The ankle of an exoskeleton is a free hinge between the shank link and a foot bracket outside it. This piece is its axle. Distances run outward from the link's middle plane, in mm.

- Shank link: 12 thick, from -6 to 6, with a 20 mm bore. The axle must not turn or move in it.
- Foot bracket: two bronze bushes of 20 mm bore once pressed in, with flange faces at 6 and 26. They need about 0.3 of end play.
- End washer: 26 across and 4 thick, countersunk for one M6 screw. It keeps the bracket on.
- A cap over the washer leaves room up to 30.6.
- Motion: 15°, at every step.
- Worst load: 134 N m on a stop 27 mm from the axis, or 5 kN across the axle.
- Twenty a year; dry, indoors.

Five kilonewtons cross from link to bracket at the 6 mm face, so the axle is steel: 42CrMo4, turned and blackened.

Its seat in the link is 20.04 mm, a press fit. A head 26 mm across and 2.5 mm thick stops it against the link's inner face. Beyond the link it drops to 19.95 mm, which leaves 0.05 mm in the bushes.

The outer end stands at 26.3 mm. The end washer tightens against the axle and not against the bush, and the 0.3 mm that remains is the end play. The washer's outer face then lies at 30.3 mm, just inside the cap.

A 14 mm bore, 19 mm deep from the head, takes out weight. At the loaded face the ring that remains has 159 mm², so shear is 31 MPa; bending comes on top. An M6 thread, 10 mm deep, enters from the other end, and solid metal stays between the two holes.

The model, in FreeCAD:

```python
"""Ankle pin."""

import FreeCAD as App
import Part
from FreeCAD import Vector

LINK_T = 12
FACE = LINK_T / 2
ANKLE_PIN_D = 20
POST_Z = (7, 23, 25)
ANKLE_PLAY = 0.3
PITCH = {2.5: 0.45, 3: 0.5, 4: 0.7, 5: 0.8, 6: 1.0}
Z = Vector(0, 0, 1)


def turned(profile):
    """Revolves a profile of (radius, z) about Z."""
    points = [Vector(r, 0, z) for r, z in profile]
    face = Part.Face(Part.makePolygon(points + points[:1]))
    return face.revolve(Vector(0, 0, 0), Z, 360)


ANKLE_END = POST_Z[2] + 1 + ANKLE_PLAY
ANKLE_PIN = [(0, ANKLE_END), (ANKLE_PIN_D / 2 - 0.525, ANKLE_END), (ANKLE_PIN_D / 2 - 0.025, ANKLE_END - 0.5), (ANKLE_PIN_D / 2 - 0.025, FACE), (ANKLE_PIN_D / 2 + 0.02, FACE - 0.3),
             (ANKLE_PIN_D / 2 + 0.02, -FACE), (13, -FACE), (13, -FACE - 2), (12.5, -FACE - 2.5), (0, -FACE - 2.5)]

part = turned(ANKLE_PIN)

# blind bore from the head
part = part.cut(Part.makeCylinder(14 / 2, 19, Vector(0, 0, -FACE - 2.5), Z))

# blind M6 tap from the end, its core drilled two pitches deeper
d, depth = 6, 10
top = Vector(0, 0, ANKLE_END)
part = part.cut(Part.makeCylinder(d / 2, depth, top, -Z))
part = part.cut(Part.makeCylinder((d - PITCH[d]) / 2, depth + 2 * PITCH[d], top, -Z))

result = part
Part.show(result)
```
